- Self-closing seal in a pressure test point: a 1/8 inch (3.2 mm) needle is pushed through while the system runs, then pulled out.
- Datum: a shoulder in the test point where a 7.0 mm bore narrows to the 3.5 mm needle hole; depths inwards, towards the water.
- Two of these sit one behind the other against the shoulder. A pressed-in stop closes the bore at 14 mm, and whatever the needle pushes aside must also find room before it.
- Water at up to 25 bar comes from the inner end and pushes them onto the shoulder. A screwed cap outside is the second seal.
- Water with up to 50% glycol, -20 to 120 °C.
- Four per valve, 200,000 a year.

The hole must close by itself, so the rubber has to be under squeeze all the time. The core is compression moulded in EPDM, 8 mm across for a 7 mm bore: 12.5% squeeze that presses the prick shut.

Only a 1.5 mm band in the middle has the full diameter. Both ends taper to 5 mm, which leads the core into the bore and leaves space for rubber to move. On the needle's side a funnel narrows from 4 to 0.5 mm over half the length, so the needle finds the centre each time. The other 2.5 mm is only pricked through and does the sealing.

Each core is 5 mm long. Two take 10 mm and leave 4 mm of bore, or 154 mm³. A 3.2 mm needle through both displaces at most 8 x 10 = 80 mm³, so the rubber never packs solid.

The model, in OpenSCAD:

```openscad
// Port core. A funnel leads the probe to a needle prick that closes by itself and has no width, so it isn't drawn.
// z = 0 is the end towards the water; Z points outwards, to the shoulder and the needle's side.

$fn = 96;

EDGE = 0.5;
PROBE_D = 3.5;
CORE_BORE = 7;
CORE_D = 8;
CORE_L = 5;
CORE_BAND = 1.5;
eps = 0.01;

// The half section of a turned shape, from [diameter, z] points.
module section(outline) {
    polygon([for (p = outline) [p[0] / 2, p[1]]]);
}

// A solid of revolution about Z; its ends are flat.
module turn(outline) {
    ends = [[0, outline[len(outline) - 1][1]], [0, outline[0][1]]];
    rotate_extrude() section(concat(outline, ends));
}

module core() {
    difference() {
        turn([
            [CORE_BORE - 2, 0],
            [CORE_D, (CORE_L - CORE_BAND) / 2],
            [CORE_D, (CORE_L + CORE_BAND) / 2],
            [CORE_BORE - 2, CORE_L]
        ]);
        turn([
            [PROBE_D + EDGE, CORE_L + eps],
            [PROBE_D + EDGE, CORE_L],
            [EDGE, CORE_L / 2]
        ]);
    }
}

core();
```
